- Keeps the inner rings of two wheel bearings apart in a cart's hub and turns with them.
- Bearings: sealed 6004, bore 20 mm, on one axis, 6 mm between their facing sides. The seals begin outside the inner rings, at about Ø27.
- Between the outer rings lies a fixed ring, 6 mm long, bore 36.
- The shaft, Ø20.01 with a 0.8 mm chamfer on its leading end, is pressed in last. By then the spacer is shut in and cannot be reached.
- Side force from the wheel: up to about 260 N along the axis.
- 400 a year.

The hard part is assembly. Until the shaft arrives nothing holds this ring on the axis, and a plain collar would drop 5.5 mm inside the 36 mm ring and block the shaft.

So I turn a rib on it, Ø34.5 and 3 mm wide. It limits the drop to 0.75 mm, which the shaft's chamfer and the 0.5 mm chamfers in the bore can pick up. Once the shaft is in, the rib runs 0.75 mm clear of the fixed ring, and 1.5 mm from the seals on each side.

The ends are Ø25, so they press on the inner rings only. The bore is 20.2, free on the shaft. Beside the chamfers the 260 N acts on about 140 mm², or 1.9 MPa. C45 tube, turned and blackened, is ample.

CAD program (build123d, mm):

```python
"""Inner spacer. Its rib centres it in the outer spacer until the shaft comes."""

from build123d import *

BEARING_BORE = 20
SPACER_L = 6
SPACER_RIB = (34.5, 3)
SHOULDER_D = 25
SPACER_BORE = BEARING_BORE + 0.2

with BuildPart() as spacer:
    with Locations((0, 0, SPACER_L / 2)):
        Cylinder(SHOULDER_D / 2, SPACER_L)
        Cylinder(SPACER_RIB[0] / 2, SPACER_RIB[1])
    Hole(SPACER_BORE / 2)
    chamfer(spacer.edges().filter_by(GeomType.CIRCLE).group_by(SortBy.RADIUS)[0], 0.5)

result = spacer.part
```
